A clothes valet stands on two of these supports, 4,000 a year, each running front to back within 400 mm; positions here are from mid-length and from its underside. At the middle an upright lands its 30 mm shoulder at 70 mm height, with a 19.8 mm spigot reaching 30 mm lower and an M6 bolt 13 mm below that; it must lift out again, and is drawn down from below by a sleeve nut (8 mm sleeve 15 mm long, 15 mm head) on 4 mm of washers up to 24 mm across, with at least 9 mm of thread engaged. Two cross rails enter one side face, 108 mm either way from the middle and 19 mm up, with glued tenons 7.8 mm wide, 19.8 mm high and 18 mm long, while 20 mm floor pads sit 160 mm either way; the load is 96 N, with a hand leaning on one end of the stand's top bar, or 16.3 Nm when tipping, in a heated bedroom, with a lightly aged traditional look.

The nut needs headroom, so the foot is an arch: 27 mm high in the middle, which gives 11 mm of thread and leaves 43 mm of wood. I rout it from 30 mm beech plank, 356 mm long, with the grain lengthwise.

The socket is 20 mm across and 31 mm deep, with 5 mm walls, and a 9 mm hole runs on through the last 12 mm. If tipping puts all 16.3 Nm on one side, those two walls alone, 43 mm deep, see 16.3 Nm / 3,080 mm³ = 5.3 MPa.

The rail mortises are 8 x 20 mm and 19 mm deep, so 11 mm stays closed behind them. Their corners are relieved, because a round cutter can't leave room for a square tenon. The toes are flat from about 94 to 172 mm, which seats the pads. Outline and mortises are symmetrical front to back, so the same foot turns round to serve the other side. Edges are eased by 1.5 mm, and seven small pits give the aged look.

The part in FreeCAD (millimetres):

```python
"""Foot. Lies along y, with its mortises toward +x."""

import math

import FreeCAD as App
import Part
from FreeCAD import Vector

EASE = 1.5  # radius of eased edges
END_ROOM = 1  # under each tenon and the spigot
NUT_HOLE = 9
PAD_T = 2
PIT_D, PIT_DEPTH = 1.5, 1.2  # wormholes of the antique finish
FOOT_T, FOOT_L, FOOT_H, ARCH_H = 30, 356, 70, 27
FOOT_SIDE = [(50, ARCH_H, 70), (77, 14, 14), (85, 0, 15), (FOOT_L / 2, 0, 6), (FOOT_L / 2, 24, 13),
             (138, 30, 22), (126, 47, 6), (78, 48, 38), (59, FOOT_H, 7)]
SOCKET_D, SOCKET_L = 20, 30  # takes the post's lower spigot dry, so that the base comes off
FOOT_PITS = [(5, 63), (6.5, 72), (4.5, 79), (-6, 79), (0.5, 102), (-9.5, -88), (12, -83)]  # x, y
RAIL_H = 30
SHOE_Y = 108
SHOE_Z = 6
TENON_T, TENON_H, TENON_L, MORTISER = 8, 20, 18, 4  # the mortise's corners are relieved by its cutter
MORTISE_Z = SHOE_Z + RAIL_H / 2 - PAD_T


def foot_side():
    corners = FOOT_SIDE + [(-y, z, radius) for y, z, radius in reversed(FOOT_SIDE)]
    points = [Vector(-FOOT_T / 2, y, z) for y, z, _ in corners]
    arcs = []
    for i, (_, _, radius) in enumerate(corners):
        corner = points[i]
        back = (points[i - 1] - corner).normalize()
        ahead = (points[(i + 1) % len(points)] - corner).normalize()
        half = back.getAngle(ahead) / 2
        reach = radius / math.tan(half)
        inward = (back + ahead).normalize()
        arcs.append((corner + back * reach,
                     corner + inward * (radius / math.sin(half) - radius),
                     corner + ahead * reach))
    edges = []
    for i, arc in enumerate(arcs):
        edges.append(Part.makeLine(arcs[i - 1][2], arc[0]))
        edges.append(Part.Arc(*arc).toShape())
    return Part.Face(Part.Wire(edges))


def foot_pit_floors(blank):
    floors = []
    for x, y in FOOT_PITS:
        plumb = Part.makeLine(Vector(x, y, ARCH_H), Vector(x, y, FOOT_H))
        top = max(vertex.Z for vertex in plumb.common(blank).Vertexes)
        floors.append(Vector(x, y, top - PIT_DEPTH))
    return floors


def mortise_outline():
    y, z, r = TENON_T / 2, TENON_H / 2, MORTISER / 2
    half = [(y, -z), (y + r, r - z), (y, MORTISER - z),
            (y, z - MORTISER), (y + r, z - r), (y, z), (-y, z)]
    edges = []
    for side in (1, -1):
        p = [Vector(0, side * py, side * pz) for py, pz in half]
        edges += [
            Part.Arc(p[0], p[1], p[2]).toShape(),
            Part.makeLine(p[2], p[3]),
            Part.Arc(p[3], p[4], p[5]).toShape(),
            Part.makeLine(p[5], p[6]),
        ]
    return Part.Face(Part.Wire(edges))


foot = foot_side().extrude(Vector(FOOT_T, 0, 0))
foot = foot.makeFillet(EASE, [edge for edge in foot.Edges if edge.BoundBox.XLength < EASE])

pits = [Part.makeCylinder(PIT_D / 2, 4 * PIT_DEPTH, floor) for floor in foot_pit_floors(foot)]

mortise = mortise_outline().extrude(Vector(TENON_L + END_ROOM, 0, 0))
mortises = [
    mortise.translated(Vector(FOOT_T / 2 - TENON_L - END_ROOM, y, MORTISE_Z))
    for y in (-SHOE_Y, SHOE_Y)
]

socket = Part.makeCylinder(SOCKET_D / 2, SOCKET_L + END_ROOM, Vector(0, 0, FOOT_H - SOCKET_L - END_ROOM))
nut_hole = Part.makeCylinder(NUT_HOLE / 2, FOOT_H)

result = foot.cut(mortises).cut(socket).cut(nut_hole).cut(pits)
Part.show(result)
```
